- Supply end of a hollow gripper bar, 130 x 54 mm. Datum: middle of the bar's lower edge; y across, z up.
- From above: a 6 bar hose, G1/4, 12 mm stud on a 19 mm flat; two G1/8 vacuum fittings 50 mm apart, 8 mm studs on 15 mm flats.
- An ejector block, 58 x 18 mm with its upper corners cut back 8 mm across and 6 mm down, seats on the inner face, centred at z = 35, and takes its air there. Two M5 screws at y = ±23.5 reach 9 mm in and pull 2.5 kN each; two 3 mm dowels stand at y = ±19, z = 29.5.
- Air must pass from the vacuum chamber (z = 3 to 17) to the duct round the ejector (z = 20 to 50).
- Exhaust arrives in foam-lined ducts, 13 x 17 mm clear, at y = ±43, z = 31.
- M5 x 20 screws at y = ±60, z = 5 and 39.5; 1 mm gasket; M8 slot nuts enter at y = ±44 and z = 20.
- 600 a year.

The inlet's 19 mm sealing flat sets the thickness: 19 mm, with the G1/4 thread in the middle. The broad edge chamfer stops beside the inlet to keep that flat whole. At 600 a year the cap is milled from 6061-T6 flat bar.

- The inlet bore runs 21 mm down and meets a 6 mm hole that feeds the ejector block at z = 35.
- A pocket 58 x 18 mm and 12 mm deep joins the vacuum chamber to the ejector's duct. Its upper edge, at z = 26, is where the block begins, and 7 mm of wall remains outside it.
- The ejector's screws get 11.5 mm of thread in blind holes, so no air leaks past them.
- The dowel holes are 0.03 mm over size, so the block lifts off.
- Exhaust leaves through two 13 x 17 mm openings, as wide and high as the foam's passage but with rounder corners. The cap's edges hold the foam in.
- A 0.8 mm recess squeezes the gasket by a fifth.

CAD program (CadQuery, mm):

```python
"""Supply cap."""

import math
import cadquery as cq

G8 = 9.73
G8_CORE = 8.8
G4 = 13.16
G4_CORE = 11.8
DRILL_POINT = 118
LEAD_IN = 0.3
WIDTH = 130
HEIGHT = 54
SHOULDER_R, FOOT_R = 12, 0.5
TOP_SLOT_Y, SIDE_SLOT_Z = 44, 20
SLOT_DEPTH = 9
CAP_SCREW_Y, CAP_SCREW_LOW_Z, CAP_SCREW_HIGH_Z = 60, 5, 39.5
CAP_SCREWS = [(s * CAP_SCREW_Y, z) for z in (CAP_SCREW_LOW_Z, CAP_SCREW_HIGH_Z) for s in (-1, 1)]
WEB = 3
ROOF = 4
CHAMBER_WIDTH = 104
CHAMBER_TOP = 17
DUCT_BOTTOM = CHAMBER_TOP + WEB
DUCT_HEIGHT = HEIGHT - ROOF - DUCT_BOTTOM
DUCT_Z = DUCT_BOTTOM + DUCT_HEIGHT / 2
RETURN_WIDTH = 18
RETURN_HEIGHT = 22
RETURN_Y, RETURN_Z = (CHAMBER_WIDTH - RETURN_WIDTH) / 2, DUCT_BOTTOM + RETURN_HEIGHT / 2
SUPPLY_CAP = 19
EAR = 9.5
CAP_CHAMFER, EDGE_BREAK = 1.3, 0.5
TOP_NOTCH = dict(mouth=10, width=18, depth=SLOT_DEPTH)  # the notches' floors are flush with the slots'
SIDE_NOTCH = dict(mouth=9, width=16.5, depth=SLOT_DEPTH)
NOTCH_LIP, NOTCH_R = 2.4, 2.6  # the corners behind the lips keep the cutter's radius
SCREW_POCKET = 10.6
CAP_SCREW_CLEAR = 5.5
PORT_Y = 25
SUPPLY_PORT_X = 9.5
PORT_THREAD = 10.5
PORT_DEPTH = 12.5
PORT_CROSS_D = 4
SUPPLY_CROSS_Y = 27
SUPPLY_CROSS_Z = HEIGHT - PORT_DEPTH
INLET_THREAD, INLET_DEPTH, FEED_D = 15.5, 21, 6  # G1/4 air inlet
INLET_LAND, CHAMFER_TOOL_OFFSET = 16, 1  # the broad chamfer runs out on each side of the inlet's flat
SUCTION_WIDTH, SUCTION_HEIGHT, SUCTION_DEPTH, SUCTION_R, SUCTION_Z = 58, 18, 12, 5.5, 17
EXHAUST_WIDTH, EXHAUST_HEIGHT, EXHAUST_R = 13, 17, 5.5
RECESS = 0.8
RECESS_RIM = 1
RECESS_R = 3.5
DOWEL_D = 3
DOWEL_Y = 19
DOWEL_Z = -5.5
DOWEL_PLAY = 0.03
DOWEL_DEPTH, DOWEL_CORE, DOWEL_CORE_DEPTH = 4.5, 2.8, 5.2
TIE_D = 5
TIE_CORE = 4.2
TIE_Y = 23.5
TIE_THREAD, TIE_HOLE = 11.5, 13.5
CLEAR = 10  # how far a cutting outline runs on beyond the metal


def drill_point(d):
    return d / 2 / math.tan(math.radians(DRILL_POINT / 2))


def drill(d, depth):
    """A drilled hole from z = 0 down, with the drill's point under its full depth."""
    return (
        cq.Workplane("XZ")
        .polyline([(0, 0), (d / 2, 0), (d / 2, -depth), (0, -depth - drill_point(d))])
        .close()
        .revolve(360, (0, 0, 0), (0, 1, 0))
    )


def stepped_hole(d, depth, core, core_depth):
    """A drilled core, opened out to d over the given depth."""
    return drill(core, core_depth).union(cq.Workplane("XY").circle(d / 2).extrude(-depth))


def dowel_hole(d):
    lead_in = cq.Solid.makeCone(d / 2 + LEAD_IN, d / 2, LEAD_IN, cq.Vector(0, 0, 0), cq.Vector(0, 0, -1))
    return stepped_hole(d, DOWEL_DEPTH, DOWEL_CORE, DOWEL_CORE_DEPTH).union(cq.Workplane(obj=lead_in))


def rounded(corners, x=0):
    """A closed outline across the bar at x, from corners (y, z) or (y, z, radius)."""
    points = [cq.Vector(c[0], c[1], 0) for c in corners]
    arcs = []
    for i, corner in enumerate(corners):
        r = corner[2] if len(corner) > 2 else 0
        point = points[i]
        back = (points[i - 1] - point).normalized()
        ahead = (points[(i + 1) % len(points)] - point).normalized()
        half = back.getAngle(ahead) / 2
        reach = r / math.tan(half)
        middle = point + (back + ahead).normalized() * (r / math.sin(half) - r)
        arcs.append((point + back * reach, middle, point + ahead * reach))

    last = arcs[-1][2]
    outline = cq.Workplane("YZ", origin=(x, 0, 0)).moveTo(last.x, last.y)
    for start, middle, end in arcs:
        if (start - last).Length > 1e-6:  # neighbouring arcs may meet without a straight
            outline = outline.lineTo(start.x, start.y)
        if (end - start).Length > 1e-6:
            outline = outline.threePointArc((middle.x, middle.y), (end.x, end.y))
        last = end
    return outline.close()


def symmetric(right):
    """All corners of an outline, from those on its right side."""
    return [*right, *((-c[0], *c[1:]) for c in reversed(right))]


def slot_corners(mouth, width, depth, lip, r):
    """A T-slot from one lip round to the other, as (across, into the metal, radius)."""
    return symmetric([(mouth / 2, 0, 0), (mouth / 2, lip, 0), (width / 2, lip, r), (width / 2, depth, r)])


def bar_corners(top=(), side=()):
    """The bar's outline in y and z, anticlockwise, with the slots or notches given."""
    return symmetric([
        (WIDTH / 2, 0, FOOT_R),
        *((WIDTH / 2 - deep, SIDE_SLOT_Z - across, r) for across, deep, r in side),
        (WIDTH / 2, HEIGHT, SHOULDER_R),
        *((TOP_SLOT_Y + across, HEIGHT - deep, r) for across, deep, r in top),
    ])


CAP_TOP_NOTCH = slot_corners(**TOP_NOTCH, lip=NOTCH_LIP, r=NOTCH_R)
CAP_SIDE_NOTCH = slot_corners(**SIDE_NOTCH, lip=NOTCH_LIP, r=NOTCH_R)


def recess_corners():
    """The gasket's recess: a rim's width inside the cap's edge and notches."""
    rim, r = RECESS_RIM, RECESS_R
    side, step = WIDTH / 2 - SIDE_NOTCH["depth"] - rim, HEIGHT - TOP_NOTCH["depth"] - rim
    crown = TOP_SLOT_Y - TOP_NOTCH["width"] / 2 - rim
    return symmetric([(side, rim, r), (side, step, r), (crown, step, NOTCH_R + rim), (crown, HEIGHT - rim, r)])


def screw_pocket_corners(side, high):
    """The pocket round a screw's head: open to the side, and the lower one to the underside too."""
    r, out = SCREW_POCKET / 2, WIDTH / 2 + CLEAR
    z = CAP_SCREW_HIGH_Z if high else CAP_SCREW_LOW_Z
    below = [(CAP_SCREW_Y - r, z - r, r), (out, z - r, 0)] if high else [(CAP_SCREW_Y - r, -CLEAR, 0), (out, -CLEAR, 0)]
    return [(side * y, z, r) for y, z, r in [(out, z + r, 0), (CAP_SCREW_Y - r, z + r, r), *below]]


def cap_blank(thickness, port_x):
    """Outline, notches, screw pockets, chamfers, gasket recess and two G1/8 ports."""
    cap = rounded(bar_corners(CAP_TOP_NOTCH, CAP_SIDE_NOTCH)).extrude(thickness)
    for side in (-1, 1):
        for high in (False, True):
            cap = cap.cut(rounded(screw_pocket_corners(side, high), EAR).extrude(thickness))
    cap = (
        cap.faces(">X").edges().chamfer(EDGE_BREAK)
        .intersect(cap_envelope(thickness))
        .cut(rounded(recess_corners()).extrude(RECESS))
        .cut(cq.Workplane("YZ").pushPoints(CAP_SCREWS).circle(CAP_SCREW_CLEAR / 2).extrude(EAR))
    )
    port = stepped_hole(G8, PORT_THREAD, G8_CORE, PORT_DEPTH)
    for side in (-1, 1):
        cap = cap.cut(port.translate((port_x, side * PORT_Y, HEIGHT)))
    return cap


def cap_envelope(thickness):
    """The plain outline, a little oversize, with the broad chamfer round the outer face."""
    return (
        rounded(symmetric([(WIDTH / 2 + 1, -CLEAR), (WIDTH / 2 + 1, HEIGHT + 1, SHOULDER_R + 1)]))
        .extrude(thickness)
        .faces(">X").edges().chamfer(CAP_CHAMFER + 1)
    )


def inlet_land():
    """Fills the broad chamfer beside the inlet, between the two cones in which its cutter runs out."""
    tip = CAP_CHAMFER + CHAMFER_TOOL_OFFSET
    land = cq.Workplane("XY").box(tip, INLET_LAND, tip).translate((SUPPLY_CAP - tip / 2, 0, HEIGHT - tip / 2))
    for side in (-1, 1):
        apex = cq.Vector(SUPPLY_CAP - tip, side * INLET_LAND / 2, HEIGHT + CHAMFER_TOOL_OFFSET)
        land = land.cut(cq.Workplane(obj=cq.Solid.makeCone(0, tip, tip, apex, cq.Vector(1, 0, 0))))
    return land


def from_inside(hole, y, z, x=0):
    """Turns a hole to run from the cap's inner side outwards, starting at (x, y, z)."""
    return hole.rotate((0, 0, 0), (0, 1, 0), -90).translate((x, y, z))


cap = (
    cap_blank(SUPPLY_CAP, SUPPLY_PORT_X)
    .union(inlet_land())
    .cut(stepped_hole(G4, INLET_THREAD, G4_CORE, INLET_DEPTH).translate((SUPPLY_PORT_X, 0, HEIGHT)))
    .cut(from_inside(drill(FEED_D, SUPPLY_PORT_X), 0, DUCT_Z))
)
for side in (-1, 1):
    cap = cap.cut(from_inside(drill(PORT_CROSS_D, SUPPLY_PORT_X), side * SUPPLY_CROSS_Y, SUPPLY_CROSS_Z))

# joins the vacuum chamber to the front of the ejector duct
suction = (
    cq.Workplane("YZ")
    .center(0, SUCTION_Z)
    .rect(SUCTION_WIDTH, SUCTION_HEIGHT)
    .extrude(SUCTION_DEPTH)
    .edges("|X").fillet(SUCTION_R)
)
cap = cap.cut(suction)

# the exhaust openings, and their chamfers
exhaust = (
    cq.Workplane("YZ")
    .rect(EXHAUST_WIDTH, EXHAUST_HEIGHT)
    .extrude(SUPPLY_CAP)
    .edges("|X").fillet(EXHAUST_R)
)
for side in (-1, 1):
    y = side * RETURN_Y
    rim = cq.selectors.BoxSelector(
        (SUPPLY_CAP - 0.1, y - EXHAUST_WIDTH / 2 - 1, RETURN_Z - EXHAUST_HEIGHT / 2 - 1),
        (SUPPLY_CAP + 0.1, y + EXHAUST_WIDTH / 2 + 1, RETURN_Z + EXHAUST_HEIGHT / 2 + 1),
    )
    cap = cap.cut(exhaust.translate((0, y, RETURN_Z))).edges(rim).chamfer(EDGE_BREAK)

tie_hole = stepped_hole(TIE_D, TIE_THREAD, TIE_CORE, TIE_HOLE)
dowel = dowel_hole(DOWEL_D + DOWEL_PLAY)
for side in (-1, 1):
    cap = cap.cut(from_inside(tie_hole, side * TIE_Y, DUCT_Z, RECESS))
    cap = cap.cut(from_inside(dowel, side * DOWEL_Y, DUCT_Z + DOWEL_Z, RECESS))

result = cap
```
